In the last step of tensioning an arrester core, a ram opens a 5 mm gap between the top of the column and the upper end fitting. This part fills the gap and keeps the tension when the ram lets go. Four go into each core, 8,000 a year.

The gap lies between two flat aluminium faces. The lower one is 64 mm across, less a 0.5 mm chamfer. Eight rods of 9.9 mm stand round it on a 76 mm circle, evenly spaced, and the parts must come in sideways between them.

Together the four carry 100 kN for life and pass 40 kA for 0.2 s in a fault. They must share the load evenly. Silicone surrounds them afterwards.

The rods leave 19.2 mm between them, so a 16 mm wide block passes with room to spare. It is 20 mm long, and four of them fit on the 64 mm face without touching each other.

Four blocks give 4 × 20 × 16 = 1,280 mm². The clamp then presses with 78 MPa, far below the yield of 6061-T6, and the fault current is 31 A/mm².

Equal thickness matters most, because the thickest block would take the load first. The blocks are sawn from 20 × 5 mm flat bar, so the bar's own faces set the 5 mm. All four for one core come from the same bar. Tumbling removes the saw burrs that would hold the faces apart.

CAD program (CadQuery, mm):

```python
"""Packing."""

import cadquery as cq

STRETCH = 4  # the rods are the column's spring: 100 kN new, 77 kN settled and cold; 64 kN keep the joints within the column shut
PACKING_L = 20
PACKING_W = 16
PACKING_T = STRETCH + 1  # the wedges that anchor the rods' ends bed in and the column shortens by 1

packing = cq.Workplane("XY").box(PACKING_L, PACKING_W, PACKING_T, centered=(True, True, False))

result = packing
```
